- Closes the stack on a starter's centre post and keeps a sliding cog from coming out.
- The post's end face is the datum: 8 mm across, tapped M4. A cap screw with a 7 mm head clamps this part on it.
- From below, a coil spring 13 mm across pushes against it with 17 N, all the time.
- The cog moves round it in a bore at least 21.8 mm across, and must not rub. Four keys in that bore come up to 0.3 mm below the datum; at their tops they reach in to 8.8 mm radius. They may knock against this part.
- Open to damp and dust.
- Quantity: 100,000 a year, at the lowest cost.

A flat disc does the whole job, so it is pierced and blanked from mild steel strip in one stroke, tumbled, and zinc plated against damp.

Its outside diameter lies between two limits. It must reach past 8.8 mm radius to catch the keys, and stay inside the cog's 10.9 mm. At 20 mm across it overlaps the keys by 1.2 mm and clears the bore by 0.9 mm.

The 4.3 mm hole passes the M4 screw with little play, so the disc cannot shift far enough to rub.

It is 1.2 mm thick. The spring pushes about 2.5 mm outside the screw's head: 43 N·mm spread over 22 mm of edge is roughly 8 MPa, which leaves plenty for a knock from the keys.

The part in CadQuery (millimetres):

```python
"""Retaining washer."""

import cadquery as cq

WASHER_D, WASHER_T, WASHER_HOLE = 20, 1.2, 4.3

washer = (
    cq.Workplane("XY")
    .circle(WASHER_D / 2)
    .circle(WASHER_HOLE / 2)
    .extrude(WASHER_T)
)

result = washer
```
